- Carries eight modular devices, 18 mm each and 15 N in all, inside a plastic electrical box.
- Section: top hat to IEC 60715, 35 × 7.5 × 1 mm.
- Datum: the middle of the device row, x = 0; the row runs from −72 to 72 mm.
- The box has two seats for 3.5 mm screws at x = ±58.5 mm, on the centreline.
- An earth bar lies on the trough at one end and is bolted to the rail at x = −83 mm, with an M4 clinch nut that needs a 5.4 mm hole.
- Neighbouring parts leave room from x = −91 to 79 mm.
- Dry interior, up to 40 °C outside the box.
- 20,000 a year.

The standard fixes the section; length, holes and material remain. The devices need 144 mm, and the bonded end must reach past x = −83. The rail therefore runs from −90 to 78 mm, 168 mm in all.

Galvanised steel, 1 mm thick, gives the earth bond a conductive face and needs no later coating. With 15 N at the middle of the 117 mm between the screws, the bending moment is 15 × 117 / 4 = 440 N·mm, which the section takes at under 10 MPa.

One section throughout suits roll forming. All holes lie in the flat trough, so they are punched in the coil before forming, and the strip is then cut to length. The screw holes are 4.2 mm and the clinch nut's hole is 5.4 mm. A few further holes and short slots are punched in the same pass.

The model, in build123d:

```python
"""DIN rail."""

from build123d import *

RAIL_FROM = -90
RAIL_TO = 78
RAIL_T = 1
RAIL_R = 0.8
RAIL_PATH = [(-17.5, 7), (-13, 7), (-13, 0.5), (13, 0.5), (13, 7), (17.5, 7)]
RAIL_SCREW, RAIL_EARTH = 58.5, -83
RAIL_HOLES = [(x, 4.2) for x in (-RAIL_SCREW, -25, 25, RAIL_SCREW, 66, 73)] + [(RAIL_EARTH, 5.4)]
RAIL_SLOTS = [(x, 0, 4.5, 1.8) for x in (-50, 50)] + [(x, y, 1.8, 3.4) for x in (-RAIL_SCREW, RAIL_SCREW, 73) for y in (-7.5, 7.5)]
CUT = Mode.SUBTRACT


def strip(plane, path, t, r, width):
    """Sheet t thick, bent along its middle line with inside radius r."""
    with BuildSketch(plane) as section:
        with BuildLine():
            FilletPolyline(*path, radius=r + t / 2)
        trace(line_width=t)
    return extrude(section.sketch, width, dir=plane.z_dir)


with BuildPart() as rail:
    strip(Plane.YZ.offset(RAIL_FROM), RAIL_PATH, RAIL_T, RAIL_R, RAIL_TO - RAIL_FROM)
    with BuildSketch():
        for x, d in RAIL_HOLES:
            with Locations((x, 0)):
                Circle(d / 2)
        for x, y, length, width in RAIL_SLOTS:
            with Locations((x, y)):
                RectangleRounded(length, width, 0.5)
    extrude(amount=RAIL_T, mode=CUT)

result = rail.part
```
